Background: the waist belt of a powered leg suit is held against the suit's waist block at the small of the back. This part holds it there.

Requirements, from the middle of the belt:

- The belt is 50 mm wide webbing, 2 mm thick, and runs across the block's flat front.
- The block has four M4 threads at 11 mm to either side and 11 mm up and down. M4 x 12 screws fit them.
- Soft hip pads begin 34 mm to each side.
- A foam pad, 64 wide and 80 tall, is bonded on the wearer's side and must cover the part fully.
- When both hip drives push the thighs forward, the thigh cuffs push the suit back with up to 330 N, 406 mm below the belt. The suit then tips about its upper back pad, 335 mm above the belt, so the belt pulls forward off the block with up to 730 N.
- Sweat and rain reach it.
- Ten are made a year.

Screws alone would tear out of webbing, so a plate spreads their grip. It is laser-cut from 3.2 mm 5052 sheet, which resists sweat, and anodised.

At 60 x 44 mm it stays between the hip pads and under the foam, and 3 mm inside each edge of the belt. The corners are rounded to 6 mm so that they don't cut the webbing.

The worst case is the belt peeling at both ends: 365 N on a 19 mm overhang gives 6.9 N m. Across a pair of 4.5 mm holes the plate has 60 mm³ of section modulus, so it sees about 116 MPa; the alloy yields near 190. A 2.28 mm sheet would have only 30 mm³ there and see about 229 MPa, about 20% over yield, and would stay bent. The screws pass plate and belt and still reach 6.8 mm into the block.

The part in build123d (millimetres):

```python
"""Belt plate."""

from build123d import *

CLEAR = {2: 2.2, 2.5: 2.7, 3: 3.4, 4: 4.5, 5: 5.5, 6: 6.6}
SHEET = 3.2  # stays below yield when the belt peels at both ends
BELT_Z = 82
BELT_SCREWS = [(y, z) for y in (-11, 11) for z in (BELT_Z - 11, BELT_Z + 11)]
BELT_PLATE = (60, 44)
X, Y, Z = Vector(1, 0, 0), Vector(0, 1, 0), Vector(0, 0, 1)
CUT = Mode.SUBTRACT


def outline(*corners):
    """A polygon; a third number rounds that corner."""
    points = [c[:2] for c in corners]
    if sum(a[0] * b[1] - a[1] * b[0] for a, b in zip(points, points[1:] + points[:1])) < 0:
        points.reverse()
    with BuildSketch() as s:
        Polygon(*points, align=None)
        for u, v, r in (c for c in corners if len(c) == 3 and c[2]):
            fillet(s.vertices().sort_by_distance((u, v, 0))[0], r)
    return s.sketch


def panel(u, v, r=0):
    return outline((u[0], v[0], r), (u[1], v[0], r), (u[1], v[1], r), (u[0], v[1], r))


def about(half, middle=0):
    return middle - half, middle + half


def discs(d, spots=((0, 0),)):
    with BuildSketch() as s:
        with Locations(*spots):
            Circle(d / 2)
    return s.sketch


def pad(sketch, axis, span, mode=Mode.ADD):
    """Extrudes a sketch along an axis over a span. Its coordinates are (y, z), (x, z) or (x, y)."""
    plane, way = {"x": (Plane.YZ.offset(span[0]), X), "y": (Plane.XZ.offset(-span[0]), Y), "z": (Plane.XY.offset(span[0]), Z)}[axis]
    extrude(plane * sketch, amount=span[1] - span[0], dir=way, mode=mode)


def drill(d, spots, axis, span):
    pad(discs(d, spots), axis, span, CUT)


spots = [(y, z - BELT_Z) for y, z in BELT_SCREWS]
with BuildPart() as p:
    pad(panel(about(BELT_PLATE[0] / 2), about(BELT_PLATE[1] / 2), 6), "z", (0, SHEET))
    drill(CLEAR[4], spots, "z", (0, SHEET))

result = p.part
```
